To make the two jaws of a carton gripper close alike, this part links a pivot on one to a pivot on the other, 700 mm apart. At each pivot a shoulder screw, 20 mm in diameter, leaves 30.7 mm between the jaw's face and its head; two flanged bronze bushes go in there, one from each side, with a 24 mm outside diameter, 12 mm long under a flange 32 mm across and 2.5 mm thick. The force along it, pull or push, reaches 19 kN when one jaw is blocked. It moves with the gripper, so weight counts, in dusty air; 200 a year.

A straight two-hole link can be sawn from flat bar, with no machining but the holes. The gap less two flanges leaves 25.7 mm, so 25 mm bar fits with 0.7 mm of end play. A width of 40 mm covers the bushes' flanges.

At a hole 25 x (40 - 24) = 400 mm2 remain, which 19 kN loads to 48 MPa. In push, the bar buckles only at about pi² x 70,000 x 52,100 / 700² = 73 kN. Steel isn't needed, and 6061-T6 weighs a third as much.

The bar is 748 mm long, so 12 mm of metal stands beyond each hole. Both 24 mm holes are reamed in one jig, which sets their distance and keeps them parallel, and the bushes are pressed in. Bare 6061 stands up to dusty air, so the bar needs no coating.

The model, in build123d:

```python
"""Tie."""

import math
from collections import namedtuple
from functools import cache
from build123d import *

FIT = 0.04  # in a dowel's hole, the drill's radius is this much under the reamer's
BAR_EDGE = 0.5
POINT, JIG_POINT = 140, 118  # angles of the drills' points: carbide, and on the drill press
Thread = namedtuple("Thread", "pitch drill clear head sink socket")
M = {3: Thread(0.5, 2.5, 3.4, 5.5, 6.5, 2.5), 4: Thread(0.7, 3.3, 4.5, 7, 8, 3), 5: Thread(0.8, 4.2, 5.5, 8.5, 10, 4),
     6: Thread(1, 5, 6.6, 10, 11, 5), 8: Thread(1.25, 6.8, 9, 13, 15, 6), 10: Thread(1.5, 8.5, 11, 16, 18, 8),
     12: Thread(1.75, 10.2, 13.5, 18, 20, 10), 16: Thread(2, 14, 17.5, 24, 26, 14), 20: Thread(2.5, 17.5, 22, 30, 36, 17), 24: Thread(3, 21, 26, 36, 40, 19)}
PORT_PITCH = {10: 1, 16: 1.5, 25: 1.5}
PORT_THREAD = 13
Holes = namedtuple("Holes", "face spots kind d depth sink point", defaults=(0, POINT))


def near(y, x=0, z=0):
    return Plane((x, y, z), (1, 0, 0), (0, -1, 0))


def front(x, y=0, z=0):
    return Plane((x, y, z), (0, 1, 0), (1, 0, 0))


def corners(x, y):
    return [(x, y), (-x, y), (-x, -y), (x, -y)]


Shoulder = namedtuple("Shoulder", "d length size thread_l head head_h socket")  # ISO 7379
PIVOT_SCREW = Shoulder(20, 50, 16, 22, 30, 14, 10)
LEVER_HEAD = 24
Bush = namedtuple("Bush", "bore od length flange flange_t")  # the length under the flange
TIE_BUSH = Bush(PIVOT_SCREW.d, 24, 12, 32, 2.5)
TIE_L = 700
TIE_W = 40
TIE_T = 25
TIE_HOLES = Holes(near(-TIE_T / 2), [(0, 0), (TIE_L, 0)], "ream", TIE_BUSH.od, TIE_T)


def outline(points, plane=Plane.XY):
    """A sketch through corners; a corner's third number is its radius."""
    area = sum(a[0] * b[1] - b[0] * a[1] for a, b in zip(points, [*points[1:], points[0]]))
    with BuildSketch(plane) as sketch:
        Polygon(*[p[:2] for p in (points if area > 0 else points[::-1])], align=None)
        for x, y, r in (p for p in points if len(p) > 2):
            fillet(sketch.vertices().sort_by_distance((x, y, 0))[0], r)
    return sketch.sketch


def spin(points, plane=Plane.XY, mode=Mode.ADD):
    """Revolves (radius, height) corners about the plane's normal."""
    revolve(outline(points, Plane(plane.origin, plane.x_dir, -plane.y_dir)), Axis(plane.origin, plane.z_dir), mode=mode)


def pad(points, plane, amount, taper=0, mode=Mode.ADD):
    extrude(outline(points, plane), amount, taper=taper, mode=mode)


def oblong(w, h, r=0, x=0, y=0):
    return [(x + a, y + b, r) if r else (x + a, y + b) for a, b in corners(w / 2, h / 2)]


def drilled_depth(holes):
    """How deep the full diameter of a blind hole's drill goes."""
    return holes.depth + (3 * M[holes.d].pitch if holes.kind == "tap" else 2)


def hole_section(holes):
    r, depth = holes.d / 2, holes.depth
    if holes.kind in ("tap", "dowel"):
        core, end = M[holes.d].drill / 2 if holes.kind == "tap" else r - FIT, drilled_depth(holes)
        return [(0, 0), (r, 0), (r, -depth), (core, -depth), (core, -end), (0, -end - core / math.tan(math.radians(holes.point / 2)))]
    if holes.kind == "port":
        core = r - PORT_PITCH[holes.d] / 2
        return [(0, 0), (r, 0), (r, -PORT_THREAD), (core, -PORT_THREAD), (core, -depth), (0, -depth - (holes.point == JIG_POINT) * core / math.tan(math.radians(JIG_POINT / 2)))]
    if holes.kind == "way":
        return [(0, 0), (r, 0), (r, -depth), (0, -depth - r / math.tan(math.radians(JIG_POINT / 2)))]
    if holes.kind == "clear":
        r, wide = M[holes.d].clear / 2, M[holes.d].sink / 2
        if holes.sink:
            return [(0, 3), (wide, 3), (wide, -holes.sink), (r, -holes.sink), (r, -depth), (0, -depth)]
    return [(0, 0), (r, 0), (r, -depth), (0, -depth)]


@cache
def turned(points):
    with BuildPart() as body:
        spin(list(points))
    return body.part


def drill(*patterns):
    add([holes.face.location * Pos(x, y) * turned(tuple(hole_section(holes))) for holes in patterns for x, y in holes.spots], mode=Mode.SUBTRACT)


with BuildPart() as tie:
    pad(oblong(TIE_T, TIE_W, BAR_EDGE), front(-LEVER_HEAD), TIE_L + 2 * LEVER_HEAD)
    drill(TIE_HOLES)

result = tie.part
```
